Two cross members stiffen a furnace door and frame its insulating plug. Design one; it serves above and below the plug.

The door is a folded steel pan, 647 mm wide inside. Between its skin and the lips at its two sides there is 57 mm of depth, and the member goes in behind those lips. Datum: the plug's axis and the skin's inner face. The plug with its carrier is 408 mm high, so each member's near face lies 204.5 mm from the axis. There is 12.5 mm of free height beyond that face; then a foil liner begins on the skin.

Cooling air must rise through the member into the space behind the plug, between 7 and 18 mm from the skin and 392 mm wide; allow at least 4,000 mm². The latch pulls on one edge of the door with about 600 N, of which up to 380 N reaches one member's end, 325 mm from the door's middle. 600 a year.

The member must be stiff across the door's depth, so it is a U with its 57 mm web spanning from skin to lips. Two 12 mm flanges turn away from the plug and lie flat on skin and lips for welding. It is folded from 1.5 mm DC01 and is 643 mm long, which leaves 2 mm at each end for swinging it in.

Air passes through four slots of 92 × 13 mm in the web, 4,770 mm² in all. Their middle is 13 mm from the skin, so they cover the space behind the plug. The 6 mm bridges between them keep the web in one piece.

The slots weaken one side of the section. What is left has about 1,240 mm³, so 380 N × 325 mm gives some 100 MPa even if the skin helps with nothing. Mild steel bears that.

The slot corners have 2 mm radii. The rail is the same from end to end, so one part fits both places.

The part in CadQuery (millimetres):

```python
"""Door rail.

The origin is the middle of the web's face toward the plug, 204.5 mm from the plug's axis.
X runs along the rail and +Z away from the plug; the skin's inner face is at y = -28.5.
"""

import cadquery as cq

THIN = 1.5
DOOR_T = 60
RAIL_L = 643
RAIL_LIP = 12
RAIL_D = DOOR_T - 2 * THIN
RAIL_SLOT = (92, 13)
RAIL_SLOT_PITCH = 98
RAIL_SLOTS = 4
RAIL_SLOT_IN = 13


def channel(width, depth, length, t):
    """A U along X by its outer sizes, standing on its web."""
    outer = (
        cq.Workplane("XY")
        .box(length, width, depth, centered=(True, True, False))
        .edges("|X and <Z")
        .fillet(2 * t)
    )
    inner = (
        cq.Workplane("XY")
        .workplane(offset=t)
        .box(length, width - 2 * t, depth, centered=(True, True, False))
        .edges("|X and <Z")
        .fillet(t)
    )
    return outer.cut(inner)


# air rises between plug and skin
slots = (
    cq.Workplane("XY")
    .center(0, RAIL_SLOT_IN - RAIL_D / 2)
    .rarray(RAIL_SLOT_PITCH, 1, RAIL_SLOTS, 1)
    .rect(*RAIL_SLOT)
    .extrude(THIN)
    .edges("|Z")
    .fillet(2)
)

result = channel(RAIL_D, RAIL_LIP, RAIL_L, THIN).cut(slots)
```
